The drive motor of a refrigerated centrifuge pokes up through the bowl's floor. It stands on rubber mounts and sways, while the bowl stands still. This part closes the gap between them so that water cannot reach the motor.

All heights are from the bowl's inner floor, all sizes about the motor's axis.
- Bowl: flat floor with a 124 mm hole. Other fittings begin at 90 mm radius.
- Motor: a 100 mm round neck with a flat end 30 mm high.
- Cover: screwed to the motor, with its flat underside 32 mm high. In the 2 mm gap below it, feet and a sensor reach out to 37.8 mm radius. The cover's skirt is at least 118 mm across inside and comes down to 16 mm.

Expect condensate, 70% ethanol and −9 to +40 °C on the bowl side. The motor must be removable for service. 1,500 are needed each year.

The seal has to follow a swaying motor, so it is a soft sleeve, compression moulded in EPDM, which stands water, ethanol and cold.

At the bottom a 3 mm flange, 156 mm across, lies on the floor. It covers 16 mm beyond the hole's edge, enough for a bed of sealant. From there a cone about 2.1 mm thick rises at 45° to the motor. This is the part that flexes, in the 12 mm gap between neck and bowl.

The sleeve above it is 2 mm thick and fits the 100 mm neck for 20 mm of height. That leaves room for a 7 mm hose clamp inside the cover's skirt, and the clamp comes off for service.

At the top the rubber turns in over the motor's end. This lip is 2.4 mm thick in a 2 mm gap, so the cover squeezes it by 17% and makes a second seal. Its opening is 82 mm, which clears the sensor by 3.2 mm until the cover is screwed down. Rubber keeps its volume, so the squeezed lip can spread inward by up to 2.1 mm, and it stays 1 mm clear even then. An opening of 76 mm would clear the sensor by only 0.2 mm, and that wider lip could spread by up to 2.9 mm and press on it.

CAD program (CadQuery, mm):

```python
"""Boot."""

import cadquery as cq

BASE_Z = 20
BOWL_Z = 115
MOUNT_H = 30
MOTOR_Z, MOTOR_H, MOTOR_NECK, BOOT_NECK = BASE_Z + MOUNT_H, 95, 50, 52
COVER_Z = MOTOR_Z + MOTOR_H + 2


def turned(points, angle=360):
    """A body of revolution about z from (radius, z) corners."""
    return cq.Workplane("XZ").polyline(points).close().revolve(angle, (0, 0, 0), (0, 1, 0))


BOOT_TOP = COVER_Z - BOWL_Z + 0.4  # the cover squeezes the lip by 0.4
BOOT_INSIDE = [(41, BOOT_TOP), (41, BOOT_TOP - 2.4), (MOTOR_NECK, BOOT_TOP - 2.4), (MOTOR_NECK, 10), (60, 0)]  # the squeezed lip spreads inward and stays clear of the sensor

boot = turned([(78, 0), (77, 3), (60, 3), (BOOT_NECK, 11), (BOOT_NECK, BOOT_TOP), *BOOT_INSIDE])

result = boot
```
